This plate holds a lift gearbox so that its pinion meshes with a vertical rack. From the pinion's axis, two ribs lie 78 mm above and below, each with M8 threads in its edge at 10 mm toward the column and at 22 and 54 mm away from it; the gearbox has a 110 mm spigot and four M8 threads on a 130 mm circle. The column's cover screws come within 75 mm of the axis, and the rack's carrier passes 4.9 mm in front of the plate's front face. The teeth push with 8 kN vertically and 2.9 kN away from the rack, their mesh has to be set at assembly, and two motor leads need a hold at the outer edge; 150 a year.

The mesh must be adjustable, yet stay put under √(8² + 2.9²) = 8.5 kN. The six holes toward the ribs are therefore 10.5 mm for M8 screws, which gives 1.25 mm of travel each way. Tightened to about 25 kN each, with a friction of 0.12, the screws hold 18 kN, or 3 kN each. The teeth push 55 mm to one side of the six screws' middle, and this twist of 440 N m brings the most loaded screw to 2.1 kN, so the plate stays put. Each screw needs a 16 mm washer, because its 13 mm head would miss one side of a hole at the end of the travel.

The plate is S235, laser-cut from 15.88 mm stock, 186 mm high and 140 mm wide. Its edge lies 70 mm from the axis, almost 5 mm short of the cover's screws. A milled 110 mm bore centres the gearbox and leaves 15 mm of plate to either side edge, and 2.5 mm to the counterbores of the gearbox screws.

The gearbox screws enter from the front, where only 4.9 mm is free. Their 8 mm heads are sunk 9 mm deep, which leaves almost 7 mm of plate under them. An M6 thread in the outer edge takes a clip for the two leads.

The part in CadQuery (millimetres):

```python
"""Drive plate. Its oversize holes set the pinion's backlash.

The origin is the pinion's axis in the plate's back face; x runs up, y toward the column and z to the front.
"""

import cadquery as cq

PLATE_16 = 15.88
PITCH = {3: 0.5, 4: 0.7, 5: 0.8, 6: 1, 8: 1.25, 10: 1.5, 12: 1.75, 14: 2, 16: 2}
CORE = {3: 2.5, 4: 3.3, 5: 4.2, 6: 5, 8: 6.8, 10: 8.5, 12: 10.2, 14: 12, 16: 14}
CLEAR = {3: 3.4, 4: 4.5, 5: 5.5, 6: 6.6, 8: 9, 10: 11, 12: 13.5, 14: 15.5, 16: 17.5}
SINK = {5: 10, 6: 11, 8: 15, 12: 20}  # counterbores for ISO 4762
OVERSIZE = 10.5
GEARBOX_SPIGOT = 110
GEARBOX_PCD = 130
LIFT_MODULE = 3
LIFT_TEETH = 22
RACK_W = 29
RACK_Y = 169
DRIVE_Y = RACK_Y + RACK_W + LIFT_MODULE * (LIFT_TEETH / 2 - 1)
DRIVE_Z = 1538
WING_Y = 298
RIB_UP = 78
RIB_SCREWS = (218, 250, 282)
DRIVE_PLATE_H = 186
LIFT_CLIP_Z = 1490

LIFT_CLIP_HOLE = (LIFT_CLIP_Z - DRIVE_Z, PLATE_16 / 2)  # in the drive plate's outer edge

half = WING_Y - DRIVE_Y
plate = (
    cq.Workplane("XY")
    .box(DRIVE_PLATE_H, 2 * half, PLATE_16, centered=(True, True, False))
    .edges("|Z")
    .fillet(8)
    .faces(">Z")
    .workplane(origin=(0, 0, PLATE_16))
    .hole(GEARBOX_SPIGOT)
    .polarArray(GEARBOX_PCD / 2, 45, 360, 4)
    .cboreHole(CLEAR[8], SINK[8], 9)
    .pushPoints([(x, DRIVE_Y - y) for x in (-RIB_UP, RIB_UP) for y in RIB_SCREWS])
    .hole(OVERSIZE)
)

# Blind thread, with the core hole three pitches deeper.
plate = (
    plate.copyWorkplane(cq.Workplane("XZ", origin=(0, -half, 0)))
    .pushPoints([LIFT_CLIP_HOLE])
    .cboreHole(CORE[6], 6, 11, depth=11 + 3 * PITCH[6])
)

result = plate
```
